Design the front of an engine hood; an oil cooler breathes through it. Datum is the king pin's axis, x rearward, heights from the ground. The engine deck lies at 715 mm; its front edge is 328 mm wide at x = −239 and slants back to ±412 at x = −58. Side panels with inner faces at ±408 begin at x = −53, and their thin-sheet screws sit at x = −32, 745 and 925 mm high. Three more such screws come up through the deck at x = −218, y = 0 and ±110. The lid above falls forward at 32° from 1,277 mm at x = 68. The cooler's face, 300 × 350 mm, stands at x = −197 from 721 mm up. Keep stones and fingers out. It lives outdoors and is hosed down; 100 a year.

A rounded nose would need a drawing tool, which 100 a year doesn't pay for. I follow the deck's slanted edge with flat facets: one sheet of 2 mm DC01, laser-cut, folded and then painted, as bare DC01 would rust outdoors. The middle face is about 324 mm wide. On each side a facet turns back by 36°, and a second bend of 54° brings the sheet parallel to the side panel.

There it ends in a 40 mm lap inside the panel, with two pilot holes for its screws. A 24 mm foot flange takes the three screws from below. All pilots are 3.2 mm, for 4.2 mm tapping screws, so no nuts are needed.

All three faces have slots 8 mm high at 13 mm pitch, laid like bricks so that the webs between them don't line up. The middle grille alone opens about 0.04 m² in front of the cooler. The top edges follow the lid's slope, 6 to 8 mm below it.

CAD program (build123d, mm):

```python
"""Hood nose. One sheet: the middle grille, two slanted grilles and their laps under the side panels.

The solid's origin is on top of the engine deck, in the middle of the nose's front face: x = -235 from the king pin, 715 above the ground. x runs rearward and z up.
"""

import math
from build123d import *

PITCH = {3: 0.5, 4: 0.7, 5: 0.8, 6: 1, 8: 1.25, 10: 1.5, 12: 1.75, 16: 2, 20: 2.5}
PILOT = 3.2  # for 4.2 tapping screws
UP = (0, 0, 1)
LEFT = (0, -1, 0)


def mirrored(half):
    """A whole outline from the half that has a positive first coordinate."""
    return [*half, *[(-u, v) for u, v in half[::-1]]]


SIDE_Y, SIDE_T = 402, 6
SIDE_OUT = SIDE_Y + SIDE_T
TOP_Z = 1277
ENGINE_DECK_Z = 715
SKIN, SLOT_H, SLOT_PITCH, SLOT_WEB = 2, 8, 13, 7
NOSE_X, NOSE_Y, NOSE_ANGLE, NOSE_LAP, NOSE_FOOT = -235, 162, 36, 40, 24
SHOULDER_X = NOSE_X + (SIDE_OUT - NOSE_Y) * math.tan(math.radians(NOSE_ANGLE))
GRILLE_Z = (755, 1050)
RIDGE_X = 68
LID_SLOPE = 32
LAP_SCREWS = [(SHOULDER_X + 24, z) for z in (745, 925)]
NOSE_SCREWS = [(NOSE_X + 17, y) for y in (-110, 0, 110)]


def outline(points, radius=0, mode=Mode.ADD):
    """A polygon with rounded corners, in the open sketch."""
    face = Face(Wire.make_polygon(points))
    add(face.fillet_2d(radius, face.vertices()) if radius else face, mode=mode)


def slots(points, length, d, rotation=90):
    with Locations(*points):
        SlotOverall(length, d, rotation=rotation, mode=Mode.SUBTRACT)


def grille(u0, u1, v0, v1, columns, keep=lambda u, v: True):
    """Rows of slots laid like bricks; keep says where a slot's ends may lie."""
    step, cuts = (u1 - u0 + SLOT_WEB) / columns, {}
    for row in range(int((v1 - v0 - SLOT_H) / SLOT_PITCH) + 1):
        v = v0 + SLOT_H / 2 + row * SLOT_PITCH
        for k in range(columns + row % 2):
            start = u0 + (k - row % 2 / 2) * step
            a, b = max(start, u0), min(start + step - SLOT_WEB, u1)
            if keep(a, v) and keep(b, v) and keep((a + b) / 2, v):
                cuts.setdefault(round(b - a, 1), []).append(((a + b) / 2, v))
    for length, centres in cuts.items():
        slots(centres, length, SLOT_H, 0)


def bend(plane, a, b, angle, leg=0, t=SKIN):
    """Bends the open sheet along its edge a-b, with a plain leg if one is given. Returns the plane beyond the bend: x outward, y along the edge."""
    a, b = plane.from_local_coords(a), plane.from_local_coords(b)
    along, up = (b - a).normalized(), plane.z_dir
    hinge = Axis(a + up * 2 * t, -along)
    add(Solid.revolve(Face(Wire.make_polygon([a, b, b + up * t, a + up * t])), angle, hinge))
    out, up = (v.rotate(Axis((0, 0, 0), -along), angle) for v in (along.cross(up), up))
    beyond = Plane(hinge.position - up * 2 * t, x_dir=out, z_dir=up)
    if leg:
        add(Solid.make_box(leg, (b - a).length, t, beyond))
    return beyond


def hole(at, along, d, depth, tap=0, tap_depth=0, pitch=0):
    """A round hole's place, direction and size, for drill to cut; a thread is plain at its major diameter."""
    return dict(at=tuple(at), along=tuple(along), d=d, depth=depth, **(dict(tap=tap, tap_depth=tap_depth, pitch=pitch or PITCH[tap]) if tap else {}))


def drill(each):
    cuts = [(h, d, run) for h in each for d, run in ((h["d"], h["depth"]), (h.get("tap"), h.get("tap_depth"))) if d]
    add([Solid.make_cylinder(d / 2, run, Plane(h["at"], z_dir=h["along"])) for h, d, run in cuts], mode=Mode.SUBTRACT)
    for h in each:
        if r := h.get("countersink", 0) / 2:
            add(Solid.make_cone(r, 0, r, Plane(h["at"], z_dir=h["along"])), mode=Mode.SUBTRACT)


def lid_z(x):
    """The height of the hood's top."""
    return TOP_Z - max(RIDGE_X - x, 0) * math.tan(math.radians(LID_SLOPE))


slant = math.radians(NOSE_ANGLE)
backs = [2 * SKIN * math.tan(a / 2) for a in (slant, math.pi / 2 - slant)]
half, run = NOSE_Y - backs[0], (SIDE_OUT - NOSE_Y) / math.cos(slant) - sum(backs)
foot, low, high = 2 * SKIN, lid_z(NOSE_X) - ENGINE_DECK_Z - 6, lid_z(SHOULDER_X) - ENGINE_DECK_Z - 8
z0, z1 = (z - ENGINE_DECK_Z for z in GRILLE_Z)
with BuildPart() as cheek:
    facet = bend(Plane.YZ, (half, foot), (half, low), NOSE_ANGLE)
    with BuildSketch(facet):
        outline([(0, 0), (run, 0), (run, high - foot), (0, low - foot)])
        grille(22, run - 18, z0 - foot, high, 3, lambda u, v: v < z1 - foot + (high - low) * u / run)
    extrude(amount=SKIN)
    bend(facet, (run, 0), (run, high - foot), 90 - NOSE_ANGLE, NOSE_LAP)
    drill([hole((x - NOSE_X, SIDE_OUT, z - ENGINE_DECK_Z), LEFT, PILOT, SKIN) for x, z in LAP_SCREWS])
with BuildPart() as nose:
    with BuildSketch(Plane.YZ):
        outline(mirrored([(half, foot), (half, low)]))
        grille(-124, 124, z0, z1, 3)
    extrude(amount=SKIN)
    bend(Plane.YZ, (14 - half, foot), (half - 14, foot), 90, NOSE_FOOT)
    drill([hole((x - NOSE_X, y, 0), UP, PILOT, SKIN) for x, y in NOSE_SCREWS])
    add([cheek.part, cheek.part.mirror(Plane.XZ)])

result = nose.part
```
